The last joint of a fish-like robot swings a wedge-shaped block, and this fin turns that swing into thrust. Measure (y ahead, z up) in mm from the joint's axis at keel level.

- Block: rear face at y = −81, from z = 40 to 150.
- Slot in that face: 3 wide, 14 deep, from z = 46 to 146.
- Two M3 bolts cross the slot at (−73,132) and (−73,75).
- Drive: 1.9 N m peak at the joint, swinging 30° each way at 1 Hz.
- The fin should trail its stroke by bending, about 20° each way, and spring back.
- Space: not below z = 0, as the robot stands on its keel; not above 240; no farther back than y = −400, where the carrying trough ends.
- Fresh water, knocks against pool walls.
- Yearly need: two.

Thrust here depends on a fin that bends behind its stroke and returns, so a rigid blade is out. I take 3 mm LDPE sheet, cut by water jet in one piece. EPDM rubber of that thickness would be far too soft. In mid-stroke the lobes, some 0.2 m behind the joint, move at 0.524 × 2π × 0.2 = 0.66 m/s. The water then pushes with about 0.5 × 1000 × 0.66² = 218 Pa, or 2.8 N on the 0.013 m² behind the notch, which makes 0.34 N m at the block's rear face, 0.12 m ahead. Between block and notch the fin is 75 mm long and on average 149 mm high, so in rubber of about 4 MPa a mere 4 × (149 × 3³ / 12) × 0.35 / 75 = 6 N mm bends it by 20°. It would fold over and give little thrust. LDPE, at about 200 MPa, is 50 times as stiff: in it the same bend takes 200 × (149 × 3³ / 12) × 0.35 / 75 = 313 N mm, or 0.31 N m, close to the water's 0.34 N m. Whether it bends by the wanted 20° has to be tried in water.

Two equal lobes lie above and below the block's middle height, z = 95. They span 184.5 mm, from z = 2.7 to 187.3, so the lower one stays clear of the ground. The tips end at y = −295. With the full 1.9 N m at the joint, a load at the tips could reach only 1.9 / 0.295 = 6.4 N.

Between the lobes the edge is cut forward to y = −156. This leaves each lobe free to bend by itself.

The tab enters the slot by 13.5 mm and is 96 mm high, 2 mm short at each end. It fills the slot's width, so the bolts clamp the sheet through the block's sides. LDPE doesn't give as rubber does, so where the sheet runs over 3 mm, the tab is scraped down until it slides in. The bolts' holes are 3.4 mm.

CAD program (FreeCAD, mm):

```python
"""Tail fin."""

import FreeCAD as App
import Part
from FreeCAD import Vector

HEIGHT = 150
M3_HOLE = 3.4
TAIL_BACK = -81
TAIL_HEEL_Z = 40
TAIL_FIN_BOLTS = [(-73, 132), (-73, 75)]
TAIL_SLOT_DEEP, TAIL_SLOT_Z = 14, (46, 146)
FIN_T = 3  # LDPE sheet; the block's slot is as wide, so the bolts clamp it
TAIL_FIN_MID = (HEIGHT + TAIL_HEEL_Z) / 2
TAIL_FIN_LOBE = [(TAIL_BACK, HEIGHT), (-169, 185), (-295, 164), (-234, 141), (-156, TAIL_FIN_MID)]


def leaf(points, closing):
    """Arcs through each three of the points, closed by straight lines through the rest."""
    points = [Vector(-FIN_T / 2, y, z) for y, z in points]
    closing = [Vector(-FIN_T / 2, y, z) for y, z in closing]
    edges = [Part.Arc(*points[k:k + 3]).toShape() for k in range(0, len(points) - 2, 2)]
    edges += Part.makePolygon([points[-1], *closing, points[0]]).Edges
    return Part.Face(Part.Wire(edges))


def tail_fin_outline():
    edge = TAIL_FIN_LOBE + [(y, 2 * TAIL_FIN_MID - z) for y, z in TAIL_FIN_LOBE[-2::-1]]
    low, high, front = TAIL_SLOT_Z[0] + 2, TAIL_SLOT_Z[1] - 2, TAIL_BACK + TAIL_SLOT_DEEP - 0.5
    return leaf(edge, [(TAIL_BACK, low), (front, low), (front, high), (TAIL_BACK, high)])


outline = tail_fin_outline()

fin = outline.extrude(Vector(FIN_T, 0, 0))
for y, z in TAIL_FIN_BOLTS:
    fin = fin.cut(Part.makeCylinder(M3_HOLE / 2, FIN_T + 2, Vector(-FIN_T / 2 - 1, y, z), Vector(1, 0, 0)))

result = fin
Part.show(result)
```
